Datum: fold axis at the arm's underside (z=0); x toward the rotor, y to the left, mm.
- Job: upper half of a folding drone arm; carries one motor.
- Motor: seat z=8 at (80,3), 5.0 spigot, three M1.6 screws on a 9 circle, first outboard. Three 0.8 wires enter 5.8 inboard and leave upward along the fold axis.
- Cover: closes from below at z=1.1; 1.7 screws at x=30, 44, 58, y=3. Two 5.6 wells on it rise to z=6.9 and take the inner motor screws, which clamp it too. Wires lie below z=2.0.
- Upper bearing: 5.8 bore, z=9.9 to 10.9.
- Detent cam: 9.6 across, base z=4.0, pressed down with 21 N. Three teeth 0.65 high, crests 30°, flanks 27°, one at −29° with the arm open. They must seat at both ends of a 112° clockwise swing.
- Hull slot: z below 6.2 and y from −2.45 to 8.45, between x=8 and 17.
- Loads: 1 N lift; 20 N sideways at the motor, stopped at x=7.8; 0.28 N m twist.
- 100,000 a year.

With a cover closing it from below, the arm can be a channel open downward. The wires drop straight in and the mould needs no side core. It is injection moulded in ABS with 1.1 mm walls.

The root is 10.5 mm wide and ends at z = 6 to pass the hull slot, and has 1.7 mm walls. A 20 N push bends it at the stop: 20 × 72 / (1.7 × 4.9 × 8.8) = 20 MPa, about half of ABS's strength. Beyond the hull the beam grows to 12.8 mm wide and its top rises to z = 8.

An open channel twists easily, so four 0.9 mm ribs zigzag from wall to wall. They end at z = 2.3, just over the wires.

The journal is 5.6 mm across with a 3.6 mm bore for the wires. Around it a sunk track has three valleys. Teeth 120° apart don't match a 112° swing, so each valley is about 4° wider than a tooth. At either end the teeth still ride 0.1 mm up a flank, which presses the arm against its stop.

CAD program (build123d, mm):

```python
"""Front right arm."""

from functools import cache
from math import copysign, cos, radians, sin, tan
from typing import NamedTuple
from build123d import *

WALL = 1.2
THIN = 1.1
DRAFT, RIB_DRAFT = 1.5, 0.7
BOSS_D = 3.7
PILOT_D = 1.3
DECK_Z = 30.0
ROOT_W, ROOT_H, RING_D, OFFSET = 10.5, 6.0, 10.0, 3.0  # the beam runs beside its pivot
BEAM_W = 12.8
BEAM_TOP = 8.0
ARM_SEAM = 1.1
TOP_STEP, STEP_RUN, BEAM_CHAMFER = 17.3, 4.2, 2.3
ROLL = [(4.4, 0), (5.6, 0.1), (7, 0.5), (BEAM_TOP, 1)]  # z, share of the chamfer
POD_D, POD_CHAMFER, POD_BLEND, NOSE_D, NOSE_X = 18.4, 0.5, 8.0, 9.6, 6.7
COVER_SCREWS = (30, 44, 58)
JOURNAL_D = 5.6
JOURNAL_BORE = 3.6
PLAY = 0.2
TRACK_Z, TRACK_T, WELL_R = 3.9, 1.6, 5.3  # the cam's track, sunk in the root
TOOTH_H, TOOTH_CREST, TOOTH_FLANK, CAM_RIDE = 0.65, 30, 27, 0.1  # crest and flank in degrees; at a stop the teeth still ride on their flanks
CAM_T = 0.9
SPRING_FITTED = 5.0
PLATE_ROOF = 1.0
PLATE_ANGLE = 151
CAM_Z = TRACK_Z + CAM_RIDE
SPRING_Z = CAM_Z + CAM_T
JOURNAL_TOP = SPRING_Z + SPRING_FITTED + PLATE_ROOF
ROOT_WALL = 1.7
BRACE_T, BRACE_Z, BRACE_X = 0.9, 2.3, (9, 23, 37, 51, 65)  # ribs that zigzag from wall to wall over the wires, so that a knock doesn't twist the channel
MOTOR_WIRES_X = -5.8


class Arm(NamedTuple):
    name: str
    pivot: tuple  # under the root
    heading: float
    hand: int  # 1 as drawn, -1 mirrored; also the way its rotor turns
    length: float
    fold: float
    low_step: float
    leg: bool
    rotor: float  # where the first blade screw stands
    blades: tuple  # where the two blades point

    def at(self, x=0.0, y=0.0, z=0.0, turn=0.0):
        return Pos(*self.pivot) * Rot(0, 0, self.heading) * Pos(x, self.hand * y, z) * Rot(0, 0, self.hand * turn)

    def motor(self):
        return self.at(self.length, OFFSET, BEAM_TOP)

    def bell(self):
        return Pos(self.motor().position) * Rot(0, 0, self.rotor)

    def hinge(self, k):
        return (self.bell() * Rot(0, 0, 180 * k) * Pos(BLADE_R, 0, HUB_Z)).position


FRONT_X, FRONT_Y, FRONT_Z, FRONT_ANGLE, FRONT_ARM = 23.5, 36.0, DECK_Z + PLAY, 28, (80, 112, 22.5, True)
FRONT_RIGHT = Arm("front right", (FRONT_X, FRONT_Y, FRONT_Z), FRONT_ANGLE, 1, *FRONT_ARM, 79, (63, 8))
MOTOR_PCD = 9.0
MOTOR_SPIGOT_D = 5.0
MOTOR_GRIP, MOTOR_SEAT = 1.0, BEAM_TOP - THIN  # the pads under the motor's screws, and the ceiling that they bear on
BLADE_R = 4.8
HUB_Z = 9.8


def lean(height, draft=DRAFT):
    return abs(height) * tan(radians(draft))


def whole(half):
    """A symmetric outline from its right half."""
    return half + [(-x, y, r) for x, y, r in reversed(half) if x]


def outline(corners, inset=0.0):
    """A sketch through corners (x, y, radius), listed clockwise, and drawn in by inset."""
    points, moved = [Vector(x, y) for x, y, _ in corners], []
    for k, (point, (_, _, radius)) in enumerate(zip(points, corners)):
        before, after = (point - points[k - 1]).normalized(), (points[(k + 1) % len(points)] - point).normalized()
        inward = Vector(before.Y + after.Y, -before.X - after.X) / (1 + before.dot(after))
        moved.append((point + inward * inset, radius and max(radius + copysign(1, before.cross(after).Z) * inset, 0.5)))
    with BuildSketch() as sketch:
        Polygon(*[point for point, _ in reversed(moved)], align=None)
        for point, radius in moved:
            if radius:
                fillet(sketch.vertices().sort_by_distance(point)[0], radius)
    return sketch.sketch


def stack(*levels):
    """A solid with straight flanks through sketches, each given as (z, sketch)."""
    with BuildPart() as solid:
        loft([Pos(0, 0, z) * sketch.face() for z, sketch in levels], ruled=True)
    return solid.part


def turned(*profile):
    """A solid about z from the points (radius, z) of its flank."""
    with BuildPart() as solid:
        with BuildSketch(Plane.XZ):
            Polygon((0, profile[0][1]), *profile, (0, profile[-1][1]), align=None)
        revolve(axis=Axis.Z)
    return solid.part


def rib(width, length, root, tip, radius=0.0, draft=RIB_DRAFT):
    """A drafted block along z, width by length at its tip."""
    grown = lean(tip - root, draft)
    corners = whole([(width / 2, length / 2, radius), (width / 2, -length / 2, radius)])
    return stack((root, outline(corners, -grown)), (tip, outline(corners)))


def post(diameter, root, tip, draft=RIB_DRAFT):
    return turned((diameter / 2 + lean(tip - root, draft), root), (diameter / 2, tip))


def pilot(mouth, floor):
    """The cored hole for a tapping screw, with its lead-in."""
    taper = lean((floor - mouth) / 2, RIB_DRAFT)
    return turned((PILOT_D / 2 + 0.25, mouth), (PILOT_D / 2 + taper, mouth + copysign(0.25, floor - mouth)), (PILOT_D / 2 - taper, floor))


def soften(solid, radius, *levels):
    """Rounds the level edges of a solid."""
    with BuildPart() as rounded:
        add(solid)
        fillet([edge for z in levels for edge in rounded.edges().filter_by(Plane.XY).filter_by_position(Axis.Z, z - 0.001, z + 0.001)], radius)
    return rounded.part


def root_plan(inset=0.0):
    outer, inner = OFFSET + ROOT_W / 2, OFFSET - ROOT_W / 2
    with BuildSketch() as plan:
        add(outline([(-2.6, 3, 0), (4, outer, 4), (TOP_STEP + 11, outer, 0), (TOP_STEP + 11, inner, 0), (-2.6, inner, 0)], inset))
        Circle(RING_D / 2 - inset)
    return plan.sketch


def beam_plan(arm, start, inset, pod_inset):
    """The beam from its step to the motor's pod."""
    half, radius = BEAM_W / 2 - inset, POD_D / 2 - pod_inset
    with BuildSketch() as plan:
        with Locations((0, OFFSET)):
            Polygon((start, 1.4 - half), (start + 6, -half), (arm.length, -half), (arm.length, half), (start + 6, half), (start, half - 1.4), align=None)
        with Locations((arm.length, OFFSET)):
            Circle(radius)
            if arm.leg:
                nose = NOSE_D / 2 - pod_inset
                sine = (radius - nose) / NOSE_X
                cosine = (1 - sine**2) ** 0.5
                Polygon(*[(x + r * sine, side * r * cosine) for x, r, side in ((0, radius, -1), (NOSE_X, nose, -1), (NOSE_X, nose, 1), (0, radius, 1))], align=None)
                with Locations((NOSE_X, 0)):
                    Circle(nose)
        necks = [v for v in plan.vertices() if start + 7 < v.X < arm.length and abs(abs(v.Y - OFFSET) - half) < 1e-4]
        fillet(necks, POD_BLEND)
    return plan.sketch


def beam_form(arm, inset=0.0, root_inset=0.0):
    """Upright flanks that roll over into the flat top: each level has its z, and how far the step, the flanks and the pod have drawn in."""
    def level(z, step, flank, pod):
        return z, beam_plan(arm, TOP_STEP + step, flank, pod)

    edge = ROOT_H - 0.7
    top = lean(edge - ARM_SEAM)
    with BuildPart() as form:
        if inset:
            add(stack(level(ARM_SEAM, inset, inset, inset), level(edge - inset / 2, *3 * [inset + top]), level(BEAM_TOP - inset, STEP_RUN + inset / 2, BEAM_CHAMFER + inset / 2, POD_CHAMFER + inset)))
        else:
            add(stack(level(ARM_SEAM, 0, 0, 0), level(ROLL[0][0], top, top, top)))
            levels = [level(z, top + share * STEP_RUN, top + share * BEAM_CHAMFER, top + share * POD_CHAMFER) for z, share in ROLL]
            loft([Pos(0, 0, z) * plan.face() for z, plan in levels])
        root = stack((ARM_SEAM, root_plan(root_inset)), (ROOT_H - root_inset, root_plan(root_inset + lean(ROOT_H - ARM_SEAM))))
        add(root if inset else soften(root, 0.5, ROOT_H))
    return form.part


def cam_teeth(crest, radius):
    """Three teeth that hang from z = 0, with crests of so many degrees. Their flanks are rounded at both ends, and bear along radial lines."""
    with BuildPart() as tooth:
        for x in (2, radius + 0.5):
            tip, middle, foot = (x * tan(radians((crest + k * TOOTH_FLANK) / 2)) for k in range(3))
            with BuildSketch(Plane.YZ.offset(x)):
                with BuildLine():
                    for side in (1, -1):
                        Bezier((side * foot, 0), (side * middle, 0), (side * middle, -TOOTH_H), (side * tip, -TOOTH_H))
                    Line((-tip, -TOOTH_H), (tip, -TOOTH_H))
                    Polyline((-foot, 0), (-foot, 0.3), (foot, 0.3), (foot, 0))
                make_face()
        loft(ruled=True)
    with BuildPart() as teeth:
        with PolarLocations(0, 3, 180):
            add(tooth.part)
        Cylinder(radius, 3, mode=Mode.INTERSECT)
    return teeth.part


def motor_screws(arm):
    """The outer one holds the motor on the beam; the two inner ones also clamp the cover."""
    return [(arm.length + MOTOR_PCD / 2 * cos(radians(a)), OFFSET + MOTOR_PCD / 2 * sin(radians(a))) for a in (0, 120, 240)]


@cache
def arm_openings(arm):
    with BuildPart() as openings:
        add(post(JOURNAL_BORE, ARM_SEAM, JOURNAL_TOP + 0.5))
        bore, ceiling = JOURNAL_BORE / 2, TRACK_Z - TRACK_T
        add(turned((bore + 0.7, ceiling - 0.1), (bore, ceiling + 0.6)))  # leads the wires in
        with BuildSketch(Plane.XY.offset(ARM_SEAM)):
            with Locations((arm.length, OFFSET)):
                Circle(MOTOR_SPIGOT_D / 2 + 0.05)
                with Locations((MOTOR_WIRES_X, 0)):
                    SlotOverall(4, 2.4, rotation=90)
            with Locations(*motor_screws(arm)):
                Circle(0.9)
        extrude(amount=BEAM_TOP)
    return openings.part


@cache
def arm_beam(arm):
    with BuildPart() as beam:
        add(beam_form(arm))
        add(beam_form(arm, THIN, ROOT_WALL), mode=Mode.SUBTRACT)
        with BuildPart():
            knees = [Vector(x, OFFSET + (-1) ** k * (BEAM_W / 2 - THIN)) for k, x in enumerate(BRACE_X)]
            for start, end in zip(knees, knees[1:]):
                with Locations(Plane((start + end) / 2, x_dir=end - start, z_dir=(0, 0, 1))):
                    add(rib((end - start).length + BRACE_T, BRACE_T, BEAM_TOP, BRACE_Z))
            add(beam_form(arm, THIN / 2, THIN / 2), mode=Mode.INTERSECT)
        # the well for the cam, with three valleys that take its teeth both open and folded, and the upper journal
        with BuildPart():
            add(post(2 * (WELL_R + WALL), ROOT_H, TRACK_Z - TRACK_T))
            add(beam_form(arm, THIN / 2, THIN / 2), mode=Mode.INTERSECT)
        add(post(2 * WELL_R, ROOT_H + 1, TRACK_Z), mode=Mode.SUBTRACT)
        short, ride = 120 - arm.fold, TOOTH_FLANK * CAM_RIDE / TOOTH_H
        with Locations(Pos(0, 0, TRACK_Z) * Rot(0, 0, PLATE_ANGLE - short / 2)):
            add(cam_teeth(TOOTH_CREST + short - ride, WELL_R - 0.1), mode=Mode.SUBTRACT)
        foot = TRACK_Z - TOOTH_H - 0.2
        add(turned((JOURNAL_D / 2 + lean(JOURNAL_TOP - foot, RIB_DRAFT), foot), (JOURNAL_D / 2, JOURNAL_TOP - 0.3), (JOURNAL_D / 2 - 0.3, JOURNAL_TOP)))
        with Locations(*[(x, OFFSET) for x in COVER_SCREWS]):
            add(post(BOSS_D, BEAM_TOP - THIN + 0.2, ARM_SEAM))
            add(pilot(ARM_SEAM, BEAM_TOP - THIN), mode=Mode.SUBTRACT)
        with Locations(motor_screws(arm)[0]):
            add(post(BOSS_D - 0.3, MOTOR_SEAT + 0.2, MOTOR_SEAT - MOTOR_GRIP))
        add(arm_openings(arm), mode=Mode.SUBTRACT)
    return beam.part


result = arm_beam(FRONT_RIGHT)
```
